Oil is let out of a pump's crankcase through an M20 x 1.5 hole in its underside, and this plug closes it against splashing warm oil without pressure. The hole opens in a machined flat 36 mm across, which is the datum: the aluminium wall is about 6 mm thick there, a bearing housing stands nearly 15 mm inside, and the base is 46 mm below. Sealing is by an O-ring of 20 mm bore and 2 mm cord, the user has only a common spanner, and 3,000 plugs are needed a year.

With no pressure to hold, the plug can be moulded. PA6-GF30 stands warm oil and is stiff enough for a spanner, and it will not seize in the aluminium thread.

The head is a hexagon 30 mm across flats and 7.5 mm high. It measures about 34.3 mm over its rounded corners, so it turns freely on the 36 mm flat. A 29 mm hexagon would cover the O-ring too, but most spanner sets skip that size, and a 30 mm spanner would have 1 mm of play on it and round the plastic corners. The recess in the head is 24 mm across, which leaves a wall of about 3 mm at the flats. The O-ring lies in a groove 1.5 mm deep under the head. When the head meets the flat, the 2 mm cord is squeezed by 25%, however hard the user pulls. For this, the relief in the shank runs right up to the head's underside. If it ended 0.15 mm lower, the 20 mm collar left there would land on the mouth of the thread, which is 18.4 mm inside. The head would then stop that far short of the flat, and the squeeze would be only 17.5%.

The shank is 8 mm long, so it passes through the wall and stays over 6 mm clear of the bearing housing. It is hollow, with a 14.4 mm bore, and the head has a recess 3 mm deep. That leaves a 2.5 mm floor between them, and walls even enough to mould without sink marks. The thread is cut after moulding, with a relief under the head where the tool runs out.

The model, in FreeCAD:

```python
"""Drain plug, drawn head up: Z = 0 is the crankcase's flat, and Z points out of the hole, which is down on the pump."""

from math import cos, radians, sin, tan
import FreeCAD as App
import Part
from FreeCAD import Vector

DRAFT = 1
PLUG_THREAD = 20
FINE = 1.5
HEX = 30  # a size that common spanner sets have
HEX_H = 7.5
PLUG_L = 8


def face_of(points):
    """Flat face inside a closed outline."""
    return Part.Face(Part.makePolygon([*points, points[0]]))


def turned(section):
    """Revolves (diameter, z) points about Z."""
    face = face_of([Vector(d / 2, 0, z) for d, z in section])
    return face.revolve(Vector(0, 0, 0), Vector(0, 0, 1), 360)


def round_bar(d, z0, z1, draft=0):
    """A cylinder of d at z0 that narrows by its draft toward z1."""
    return turned([(0, z0), (d, z0), (d - 2 * abs(z1 - z0) * tan(radians(draft)), z1), (0, z1)])


PLUG_GROOVE = 1.5
RELIEF = 2
RELIEF_END = 0  # at the head's underside, so that no collar keeps the head off the flat
CORNER_R = 1
CHAMFER = 0.5


def threaded_shank(d, length):
    """Section from the chamfered tip to the relief under the head."""
    return [(d - RELIEF, -length), (d, RELIEF / 2 - length), (d, -FINE), (d - RELIEF, -FINE), (d - RELIEF, RELIEF_END), (d, RELIEF_END)]


def hexagon_head():
    """Drafted hexagon with rounded corners and a chamfered top."""
    z_axis = Vector(0, 0, 1)
    inner = HEX / 2 - CORNER_R
    half = inner * tan(radians(30))
    top = HEX / 2 - HEX_H * tan(radians(DRAFT))

    # the rim's section runs along each flat and turns about each corner's centre
    rim = face_of([
        Vector(inner, half, 0),
        Vector(HEX / 2, half, 0),
        Vector(top + CHAMFER * sin(radians(DRAFT)), half, HEX_H - CHAMFER * cos(radians(DRAFT))),
        Vector(top - CHAMFER, half, HEX_H),
        Vector(inner, half, HEX_H),
    ])
    flat = rim.extrude(Vector(0, -2 * half, 0))
    corner = rim.revolve(Vector(inner, half, 0), z_axis, 60)

    r = inner / cos(radians(30))
    angles = [radians(30 + 60 * i) for i in range(6)]
    core = face_of([Vector(r * cos(a), r * sin(a), 0) for a in angles]).extrude(Vector(0, 0, HEX_H))

    pieces = [s.rotated(Vector(0, 0, 0), z_axis, 60 * i) for i in range(6) for s in (flat, corner)]
    return core.multiFuse(pieces).removeSplitter()


def plug_body():
    """Hexagon and threaded shank, with the O-ring's groove under the head."""
    head = hexagon_head().cut(round_bar(PLUG_THREAD + 5.8, 0, PLUG_GROOVE))
    shank = turned([(0, -PLUG_L), *threaded_shank(PLUG_THREAD, PLUG_L), (PLUG_THREAD, PLUG_GROOVE), (0, PLUG_GROOVE)])
    return head.fuse(shank).removeSplitter()


result = (
    plug_body()
    .cut(round_bar(14.4, -PLUG_L, 2, DRAFT))
    .cut(round_bar(24, HEX_H, 4.5, 5))
)
Part.show(result)
```
